Two posts hold up the front corner fittings of a robot's deck; at 300 robots a year that makes 600. Take the top of the frame's wing as zero.

The post stands there on an M6 set screw that rises 12 mm out of the wing. At 94 mm it carries a round fitting, 24 mm in diameter, held by an M6 screw that reaches 9 mm down into the post. The deck weighs about 4 kg, and someone may press on a corner with 300 N. A servo drive and cables are close by, and beside one of the posts the foot of a brake chopper, 3 mm high on the wing, ends 10 mm from the post's axis, so keep below 20 mm diameter. The post stays indoors under the deck and must come off with the fitting for repair.

The length is fixed at 94 mm and the load is small: 300 N on a 16 mm bar with an M6 hole is 1.7 MPa. What matters is square ends and enough thread.

I take 16 mm 6061 bar and leave its outside as drawn. The lathe only faces, chamfers, drills and taps, from both ends. The bar leaves 5 mm of wall round an M6 thread, is narrower than the fitting above it and clears the chopper's foot by 2 mm.

Each end has 14 mm of full thread. That takes the 12 mm set screw below with 2 mm to spare, and the 9 mm screw above. Aluminium is light and needs no coating in a dry place. A 0.5 mm chamfer takes the burr off both rims, so the faces sit flat.

The model, in build123d:

```python
"""Deck post."""

from build123d import *

FITTING_LOW = 227
WING_Z = 125
WING_T = 8
WING_TOP = WING_Z + WING_T
PITCH = {3: 0.5, 4: 0.7, 5: 0.8, 6: 1, 8: 1.25, 10: 1.5}
DOWN = (Align.CENTER, Align.CENTER, Align.MAX)
CUT = Mode.SUBTRACT
FLIP = Rot(180, 0, 0)


def outline(points, plane=Plane.XY):
    """A polygon; a third number rounds that corner."""
    with BuildSketch(plane, mode=Mode.PRIVATE) as sketch:
        with BuildLine():
            Polyline(*[p[:2] for p in points], close=True)
        make_face()
        for x, y, radius in [p for p in points if len(p) == 3]:
            fillet(sketch.vertices().sort_by_distance((x, y, 0))[0], radius)
    return sketch.sketch


def half_section(points):
    """Half the section of a turned piece, from (diameter, z); a third number chamfers that corner."""
    corners = []
    for k, point in enumerate(points):
        here = Vector(point[0] / 2, point[1])
        if len(point) == 2:
            corners.append(here)
            continue
        for other in (points[k - 1], points[(k + 1) % len(points)]):
            corners.append(here + (Vector(other[0] / 2, other[1]) - here).normalized() * point[2])
    return outline([(c.X, c.Y) for c in corners], Plane.XZ)


def drilled(places, diameter, depth):
    with Locations(*places):
        Cylinder(diameter / 2, depth, align=DOWN, mode=CUT)


def pointed(places, diameter, depth):
    """A blind hole that ends in the drill's point."""
    drilled(places, diameter, depth)
    with Locations(*[place * Pos(0, 0, -depth) for place in places]):
        Cone(0, diameter / 2, 0.3 * diameter, align=DOWN, mode=CUT)


def tapped(places, size, depth):
    """A blind thread, with the tap drill's run-out below it."""
    drilled(places, size, depth)
    pointed(places, size - PITCH[size], depth + 2 * PITCH[size])


foot = WING_TOP

length = FITTING_LOW - foot
with BuildPart() as post:
    revolve(half_section([(0, 0), (16, 0, 0.5), (16, length, 0.5), (0, length)]), Axis.Z)
    tapped([Pos(0, 0, length), FLIP], 6, 14)

result = post.part
```
